Until a breaker is tripped, a lever on a 5 mm pin must hold back the 3 mm thick nose of a spring-loaded cradle, which pushes forward with up to 220 N, and pass on as little of that force as it can to a trip latch. From the pin's axis, the nose's front face is 10.5 mm forward and its end 3.5 mm above; the trip latch offers a ledge 4 mm forward, from 13.6 to 15 mm below; a boss whose front is 1.6 mm forward, from 6.45 to 12.55 mm below, limits the swing; and the case's deck is 5.8 mm behind. A return spring of about 3 N pulls from a point 23 mm below and 20 mm forward, in a plane 5 mm to the right of the lever's middle, and the tripped nose comes to rest 8.6 mm above and 20.3 mm forward; 50,000 a year, greased, for indoor use.

This lever is a force reducer. The nose pushes on its hook about 4.15 mm from the pivot, and the tail rests on the ledge about 14.3 mm out, so the trip latch feels 220 x 4.15 / 14.3 = 64 N.

I fine-blank it from 3 mm C45, to match the nose, and harden and tumble it, because the hook and tail must slide off smoothly under load. Plain blanking would tear these edges, and the 2 mm hole is too narrow for it in 3 mm sheet.

The hook overlaps the nose by 1.3 mm. Since its face is 10.5 mm forward of the pivot, a turn of about 7° moves it down 1.3 mm and lets the nose go.

The lever needs swing to spare beyond that, so its lower side is only 5.5 mm below the pivot, which leaves 2.9 mm beside the pin's hole. A side 6.2 mm below meets the boss's upper front edge at 7.2°. With the boss only 0.1 mm nearer it stops the lever at 4.7°, the nose stays hooked and the breaker can't trip. At 5.5 mm the side clears that edge, and the tail stops on the boss at about 11°.

In front of the hook the head carries on as a sloping edge. The tripped nose rests against it and holds the lever aside until reset.

The pivot end reaches 5.5 mm back, 0.3 mm clear of the deck. A 2 mm hole in the tail takes a pressed pin that carries the spring out to its own plane.

The part in OpenSCAD (millimetres):

```openscad
// Primary latch. The origin is on the pin's axis, at the lever's left face; x is up, y forward and z to the right.

$fn = 96;

PIN_D = 5;
PIN_PLAY = 0.1;
PIN_HOLE = PIN_D + PIN_PLAY;
LATCH_EYE = [-10.7, 6.8];
EYE_PIN_D = 2;
LEVER_T = 3;
// each corner: x, y, fillet radius
PRIMARY_LATCH = [[4.8, 10.5, 0.3], [7.6, 14.5, 20], [10.6, 18.45, 1], [8.1, 20.7, 1.5], [-4.4, 9.6, 3], [-13.2, 9.6, 1.5], [-15, 4, 0.3],
                 [-5.5, 4, 1], [-5.5, -5.5, 5], [6.2, -5.5, 4], [6.2, 1.9, 4], [1.4, 6.3, 1.5], [2.9, 10.5, 0.2]];  // its head rides on the tripped cradle's nose; its lower side clears the boss
corners = PRIMARY_LATCH;
thickness = LEVER_T;
holes = [[[0, 0], PIN_HOLE], [LATCH_EYE, EYE_PIN_D]];
eps = 0.01;

function xy(c) = [c[0], c[1]];
function unit(v) = v / norm(v);

// Points of the arc of radius r that rounds corner p between its neighbours a and b
function fillet_arc(a, p, b, r) =
    let (
        u = unit(p - a),
        v = unit(b - p),
        turn = atan2(cross(u, v), u * v),
        start = p - u * r * tan(abs(turn) / 2),
        side = turn > 0 ? 1 : -1,
        centre = start + side * r * [-u[1], u[0]],
        from = atan2(start[1] - centre[1], start[0] - centre[0]),
        steps = max(4, ceil(abs(turn) * $fn / 360))
    )
    [for (i = [0 : steps]) centre + r * [cos(from + turn * i / steps), sin(from + turn * i / steps)]];

module rounded_polygon(corners) {
    n = len(corners);
    polygon([
        for (i = [0 : n - 1])
            each fillet_arc(xy(corners[(i + n - 1) % n]), xy(corners[i]), xy(corners[(i + 1) % n]), corners[i][2])
    ]);
}

difference() {
    linear_extrude(height = thickness)
        rounded_polygon(corners);
    for (hole = holes)
        translate([hole[0][0], hole[0][1], -eps])
            cylinder(d = hole[1], h = thickness + 2 * eps);
}
```
